- We need 400 a year of the DN63 end for a rigid vacuum adapter. A valve hangs on it and puts 8 N·m of bending into the joint.
- All positions are in mm from the sealing face, all diameters about its axis.
- A 304L tube arrives from behind: 63.5 outside, 60.3 bore, its end at 6, square at the bore and chamfered 0.3 outside to clear a corner radius. It stays in for good, helium-tight, and no gas may be trapped on the vacuum side.
- In front, a centering ring enters 2.05 into a seat of 70 +0.2/0. Its web bears at about 74, its O-ring from 75 to 89.
- Four claws, about 20 wide, pull from behind in a groove 90 outside and at least 5 wide.
- A 3 mm wire for a bolt collar lies round the rim, centred at 4.5.
- ISO 1609 sets 95 outside and 12 thick.
- Bakeout reaches 130 °C; keep a threefold margin on yield.

Tube and seat nearly meet here: the seat is 70.1 mm across and the tube's socket 63.8 mm, so little metal is left between their floors. With the seat 3 mm deep and the tube's end at 6 mm, 3 mm remains. One claw taking the whole moment pulls with 8 N·m / 79 mm = 101 N on a 10.1 mm lever. Across the flange just outside the socket, 66 mm wide and at least 7 mm thick, that is 2 MPa, against about 130 MPa hot yield.

The 3 mm seat still leaves 0.95 mm under the spigot, which clears the 0.4 mm corner radius. As an open recess it is bored in the same chucking as the sealing face.

304L matches the tube for a weld inside the bore, where both edges are flush at 60.3 mm. The socket's 0.15 mm gap vents to the room. The blank is a ring cut from plate, then turned. The claw groove, 78 to 90 mm and 2 mm deep, is milled and keeps a 2.5 mm lip outside the claws.

CAD program (CadQuery, mm):

```python
"""Small flange."""

import cadquery as cq

TUBE_OD = 63.5  # 2.5 in drawn tube
TUBE_WALL = 1.6
BORE = TUBE_OD - 2 * TUBE_WALL  # flush with the tube's
SMALL_OD = 95
SMALL_SEAT_OD = 70.1  # 70 +0.2/0 at mid-tolerance; centres an ISO63 centering ring
THICK = 12
SEAT_DEPTH = 3
CLAW_LIP = 2.5  # keeps ISO-K M8 claw clamps in their groove, 90 outside
CLAW_WIDTH = 6
CLAW_DEPTH = 2
WIRE_R = 1.5  # rim groove for the 3 mm retaining wire of a bolt collar
WIRE_Z = 4.5  # its middle, behind the sealing face
SOCKET_D = TUBE_OD + 0.3  # the 2.51 in weld socket; takes tube 0.25 oversize, and vents the weld's back
SOCKET_DEPTH = 6
CHAMFER = 0.5  # rim, claw groove and centering wall
DEBURR = 0.3  # all other outside edges but those of the weld seams
CORNER_R = 0.4  # inside corners of the bored steps
SHOULDER_Z = THICK - SOCKET_DEPTH  # the tube's end and the weld seam, behind the sealing face


def claw_groove(od):
    """Outer and inner diameter of the claw groove in a flange of this size."""
    outer = od - 2 * CLAW_LIP
    return outer, outer - 2 * CLAW_WIDTH


def circles(piece, z, *diameters):
    """The round edges of these diameters at height z."""
    return piece.edges("%CIRCLE").filter(
        lambda edge: abs(edge.Center().z - z) < 0.01
        and any(abs(2 * edge.radius() - d) < 0.01 for d in diameters)
    )


def flange_body(od):
    """The flange without its centering seat. The sealing face lies on z = 0, the back at z = THICK."""
    claw_od, claw_id = claw_groove(od)
    flange = cq.Workplane("XY").circle(od / 2).circle(BORE / 2).extrude(THICK)

    # Tube socket
    flange = flange.faces(">Z").workplane().circle(SOCKET_D / 2).cutBlind(-SOCKET_DEPTH)
    flange = circles(flange, SHOULDER_Z, SOCKET_D).fillet(CORNER_R)

    # Claw groove; milled, as the lathe has no face-grooving blade
    claw = (
        cq.Workplane("XY", origin=(0, 0, THICK - CLAW_DEPTH))
        .circle(claw_od / 2)
        .circle(claw_id / 2)
        .extrude(CLAW_DEPTH)
    )
    flange = flange.cut(claw)

    # Rim groove, with its edges broken
    wire = (
        cq.Workplane("XZ")
        .moveTo(od / 2, WIRE_Z)
        .circle(WIRE_R)
        .revolve(360, (0, 0, 0), (0, 1, 0))
    )
    bevel = (
        cq.Workplane("XZ")
        .polyline(
            [
                (od / 2, WIRE_Z - WIRE_R - DEBURR),
                (od / 2, WIRE_Z + WIRE_R + DEBURR),
                (od / 2 - 2 * DEBURR, WIRE_Z + WIRE_R - DEBURR),
                (od / 2 - 2 * DEBURR, WIRE_Z - WIRE_R + DEBURR),
            ]
        )
        .close()
        .revolve(360, (0, 0, 0), (0, 1, 0))
    )
    flange = flange.cut(wire).cut(bevel)

    flange = circles(flange, 0, od).chamfer(CHAMFER)
    flange = circles(flange, THICK, od, claw_od, claw_id).chamfer(CHAMFER)
    return circles(flange, THICK, SOCKET_D).chamfer(DEBURR)


flange = flange_body(SMALL_OD)

# Recess for the centering ring
flange = flange.cut(cq.Workplane("XY").circle(SMALL_SEAT_OD / 2).extrude(SEAT_DEPTH))
flange = circles(flange, SEAT_DEPTH, SMALL_SEAT_OD).fillet(CORNER_R)
flange = circles(flange, 0, SMALL_SEAT_OD).chamfer(CHAMFER)
flange = circles(flange, SEAT_DEPTH, BORE).chamfer(DEBURR)

result = flange
```
